Design the cover of a robot's right upper arm, 20 a year. The datum is the shoulder's roll axis, which runs along y; x points outward, y forward and the arm hangs toward -z (mm). It fastens to a fork 25 wide and 56.1 over its legs, which reaches z -34 and has an M3 thread in each leg at z -25; the fork's back widens to 39 along x over its middle 37. Between the legs the shoulder's bracket turns about the datum: with the arm lifted outward by its full 115 degrees, the bracket's corner comes down to about x 30, z -25. Below the fork a bearing housing, 55 along y and 37 along x, reaches z -82, with a round part of radius 18 about x 0, y -10. The elbow's bracket turns below z -83. Leads enter from the body side and are threaded through an opening on the outer side, which an oval lid of 47 x 54 closes. With the arm straight ahead, the chest needs a 22 radius clear about (-36, -36, -38).

The shell is a cut-open ball with a different opening on nearly every side, which powder printing in PA12 makes in one piece; paint finishes it. The wall is 2.4 mm, and the ball is 84 mm across along the roll axis to enclose the 56.1 mm fork and the housing.

Inside, two pads rest directly on the fork's legs. One M3 screw passes through each, with its head sunk and 2.5 mm of nylon under it. The round part of the housing gets a clearance radius of 19 mm. Behind and toward the body, this cut would break through a wall that ran down to z -81: a gap some 27 mm long and up to 1.7 mm high, with a feather edge above it. So the rim behind y -8 ends at z -77 from x 10 toward the body, where at least 1.5 mm of wall is left.

Elsewhere the lower rim ends at z -81, 2 mm above the turning elbow bracket. Toward the body the side is cut away at a slope, where the leads come in. A spherical hollow of 23 mm radius in the rear inner rim lets the chest pass.

The outer side is flat at x 35. It has a 1.3 mm deep rebate for the lid and a 41 x 48 mm window, large enough for fingers and plugs.

The part in FreeCAD (millimetres):

```python
"""Right arm shell: the left one, drawn with y backward, is mirrored at the end, so that y points forward."""

import math
import FreeCAD as App
import Part
from FreeCAD import Vector

WALL = 2.4
LAP = 1.3
PLAY = 0.3  # round an inlaid cover
M3_CLEAR = 3.4
M3_SINK = 6.4
BOSS_D = 9
SHAFT_OFFSET = 10
EAR_Z = 27
EAR_THICK = 2.5
HORN_FACE = 44.5
HOLDER_BACK = 4.5
IDLER_WIDTH = 4
IDLER_FLANGE = (9.5, 0.9)
POST_LENGTH = 4  # M3 self-clinching standoff in the holder's back, on which the idler bearing stands
FORK_WIDTH, FORK_LENGTH, FORK_SCREW = 25, 34, 25
FORK_SPAN = HORN_FACE + HOLDER_BACK + POST_LENGTH + IDLER_WIDTH - IDLER_FLANGE[1]
TWIST_GAP, TWIST_FLANGE = 1, (27, 1)  # under the servo; the hub's flange: across, thick
TWIST_HEIGHT = HOLDER_BACK + HORN_FACE - TWIST_FLANGE[1]
TWIST_R = 18
PILLAR_HEIGHT = TWIST_GAP + EAR_Z + EAR_THICK
TWIST_PLAY = 1
SHELL_PROFILE = [(26, -84), (36.5, -69), (42, -52), (41, -34), (33.5, -13)]  # half depth, along the arm
SHELL_FORM = dict(front=1.03, back=0.9, middle=-4, fullness=2.1, rows=10)
SHELL_OUTLINE = [(8, -17.5), (-15, -17.5), (-45, -63), (-45, -81), (50, -81), (50, -36), (35, -29.5)]
SHELL_SCOOP = 2.5  # the hollow sweep of its top rim
SHELL_RELIEF, SHELL_RELIEF_R = (-36, 36, -38), 23  # in the rear rim, which passes the chest with the arm straight ahead
SHELL_STEP = (10, 8, -77)  # from here backward and toward the body the lower rim ends higher, where the twist's room leaves enough wall
SHELL_FLAT = 35
CAP = (23.5, 27)
CAP_Z = -55
CAP_LEDGE = 3
SHELL_SEAT = 2.5
FAR = 400


def polar(r, angle):
    return (r * math.cos(math.radians(angle)), r * math.sin(math.radians(angle)))


def egg(profile, wall, front, back, middle, fullness, rows):
    """A smooth body lofted through level sections, its front toward +x; profile gives their half width and height, front
    and back their depth as a share of it, fullness their shape (2 is an ellipse). With a wall it is the room inside."""
    curve = Part.BSplineCurve()
    curve.interpolate([Vector(*p) for p in profile])
    side = curve.toShape()
    sections = []
    for k in range(rows + 1):
        u = curve.parameterAtDistance(curve.length() * k / rows, curve.FirstParameter)
        point, slope = side.valueAt(u), side.tangentAt(u)
        inset, height = wall * slope.y, point.y + wall * slope.x
        outline = []
        for angle in range(90, 450, 10):
            x, y = polar(1, angle)
            r = (abs(x) ** fullness + abs(y) ** fullness) ** (-1 / fullness)
            depth = point.x * (back if y > 0 else front)
            outline.append(Vector(-middle - r * y * (depth - inset), r * x * (point.x - inset), height))
        section = Part.BSplineCurve()
        section.interpolate(Points=outline, PeriodicFlag=True, Parameters=[float(i) for i in range(len(outline) + 1)])
        sections.append(Part.Wire([section.toShape()]))
    return Part.makeLoft(sections, True, False, False, 8)


def shell_body(wall):
    """The upper arm's ball, with its flat on the outer side, +x; the roll axis is y and the arm runs down."""
    body = egg(SHELL_PROFILE, wall, **SHELL_FORM)
    return body.cut(Part.makeBox(FAR, FAR, FAR, Vector(SHELL_FLAT - wall, -FAR / 2, -FAR / 2)))


def cap_recess(half_height, half_width, depth):
    """An elliptic recess in the outer flat."""
    center = Vector(SHELL_FLAT, 0, CAP_Z)
    ellipse = Part.Ellipse(center + Vector(0, half_width, 0), center + Vector(0, 0, half_height), center)
    return Part.Face(Part.Wire([ellipse.toShape()])).extrude(Vector(-depth, 0, 0))


def make_left_arm_shell():
    leg = FORK_SPAN / 2

    room = shell_body(WALL)
    pads = Part.makeBox(FORK_WIDTH, FAR, BOSS_D, Vector(-FORK_WIDTH / 2, -FAR / 2, -FORK_SCREW - BOSS_D / 2))
    room = room.cut(pads)  # pads on the fork's legs
    width = FORK_WIDTH + 2 * PLAY
    fork = Part.makeBox(width, FORK_SPAN, 2 * FORK_LENGTH, Vector(-width / 2, -leg, -FORK_LENGTH))
    room = room.fuse(fork).removeSplitter()

    points = [Vector(x, -FAR / 4, z) for x, z in SHELL_OUTLINE]
    start, end = points[-1], points[0]
    chord = end - start
    sag = Vector(-chord.z, 0, chord.x) * (SHELL_SCOOP / chord.Length)
    scoop = Part.Arc(start, (start + end) * 0.5 + sag, end).toShape()
    outline = Part.Wire(Part.makePolygon(points).Edges + [scoop])
    shell = Part.Face(outline).extrude(Vector(0, FAR / 2, 0))
    shell = shell.common(shell_body(0))
    shell = shell.cut(room)

    relief = Part.makeSphere(SHELL_RELIEF_R)
    relief.Placement = App.Placement(Vector(*SHELL_RELIEF), App.Rotation(Vector(0, 0, 1), 135))
    shell = shell.cut(relief)

    twist = Part.makeCylinder(TWIST_R + TWIST_PLAY, TWIST_HEIGHT,
                              Vector(0, SHAFT_OFFSET, -FORK_LENGTH - PILLAR_HEIGHT - TWIST_HEIGHT))
    shell = shell.cut(twist)  # round the twist's bearings

    x, y, z = SHELL_STEP
    shell = shell.cut(Part.makeBox(FAR, FAR, FAR, Vector(x - FAR, y, z - FAR)))

    for s in (-1, 1):
        seat = Vector(0, s * (leg + SHELL_SEAT), -FORK_SCREW)
        shell = shell.cut(Part.makeCylinder(M3_CLEAR / 2, 2 * SHELL_SEAT, seat, Vector(0, -s, 0)))
        shell = shell.cut(Part.makeCylinder(M3_SINK / 2, 20, seat, Vector(0, s, 0)))

    shell = shell.cut(cap_recess(CAP[0] + PLAY, CAP[1] + PLAY, LAP))
    shell = shell.cut(cap_recess(CAP[0] - CAP_LEDGE, CAP[1] - CAP_LEDGE, WALL))
    return shell.removeSplitter()


result = make_left_arm_shell().mirror(Vector(0, 0, 0), Vector(0, 1, 0))
Part.show(result)
```
